The ROV has two lamps, and this part is the dry case of each: 5 W of LED heat to shed, 1.0 MPa of sea water outside.

Work from the back face, which is screwed against a bracket. That plate is 8 mm thick and has two 2.9 mm holes, 4.5 inboard of the lamp's axis and 7 above and below it.

The contents go in from the front: an LED module 17.8 in diameter and 14 long, then a lens plug that reaches 5 mm into an 18 mm bore and seals there with an O-ring. The lens's flange, 20.6 across, lies on the front face. It is held by a screwed bezel, M22 × 1, 26 outside, with 4.5 mm of thread. The cable enters at the back, on the axis, through a gland with an M6 stem 6 long and a face seal.

Annual need: 200.

Heat and pressure both point to aluminium, turned from bar and anodised against sea water. Bore and front thread come from the same chucking, so the bezel presses the lens square.

The outside is 26, flush with the bezel, and the bore is 18. That leaves a 4 mm wall to carry heat from module to water. Where the wall bears pressure, it is thinnest at the relief behind the front thread, at 1.25 mm, and the hoop stress there is 1.0 × 10.25 / 1.25 = 8 MPa.

The length adds up from the contents: 14 for the module, 1 of air, 5 for the lens plug and 12 of floor make 32. The floor is thick for a reason. The two M2.5 bracket screws lie within the bore's radius, and a thin floor would let their drilled holes into the dry space. They end 6.4 deep, with over 5 mm of metal left.

The gland's M6 thread runs through the floor, and its seal lies on the flat back. The bore's mouth has a lead-in, so the lens's O-ring isn't cut.

CAD program (FreeCAD, mm):

```python
"""Lamp body."""

import FreeCAD as App
import Part
from FreeCAD import Vector

M2_5, M6, M22 = 2.5, 6, 22
PITCH = {M2_5: 0.45}
LAMP_D = 26
LAMP_L = 32
LAMP_FLOOR = 12
LAMP_THREAD = 4.5
LAMP_RELIEF = (20.5, 2)
LED_D = 18
LAMP_SCREWS = [(-4.5, 7), (-4.5, -7)]


def half_section(*points):
    """The (radius, z) outline of a turned piece."""
    corners = [Vector(r, 0, z) for r, z in points]
    return Part.Face(Part.makePolygon(corners + corners[:1]))


def tapped(body, x, y, thread, depth):
    """A thread, with its tap drill three pitches deeper."""
    body = body.cut(Part.makeCylinder(thread / 2, depth, Vector(x, y, 0)))
    drill = thread - PITCH[thread]
    return body.cut(Part.makeCylinder(drill / 2, depth + 3 * PITCH[thread], Vector(x, y, 0)))


def bore_mouth(bore, z, way):
    """Two corners: the mouth of a sealing bore at z with its 20 degree lead-in."""
    return [(bore / 2 + 0.5, z), (bore / 2, z + way * 1.4)][::-way]


neck, thread = LAMP_L - LAMP_THREAD - LAMP_RELIEF[1], LAMP_L - LAMP_THREAD
front = [(LAMP_D / 2, neck), (LAMP_RELIEF[0] / 2, neck), (LAMP_RELIEF[0] / 2, thread), (M22 / 2, thread), (M22 / 2, LAMP_L - 0.6), (M22 / 2 - 0.6, LAMP_L)]  # M22 x 1
profile = half_section(
    (M6 / 2, 0), (LAMP_D / 2 - 0.5, 0), (LAMP_D / 2, 0.5),
    *front,
    *bore_mouth(LED_D, LAMP_L, -1), (LED_D / 2, LAMP_FLOOR), (M6 / 2, LAMP_FLOOR),
)
body = profile.revolve(Vector(0, 0, 0), Vector(0, 0, 1), 360)
for x, y in LAMP_SCREWS:
    body = tapped(body, x, y, M2_5, 5)

result = body
Part.show(result)
```
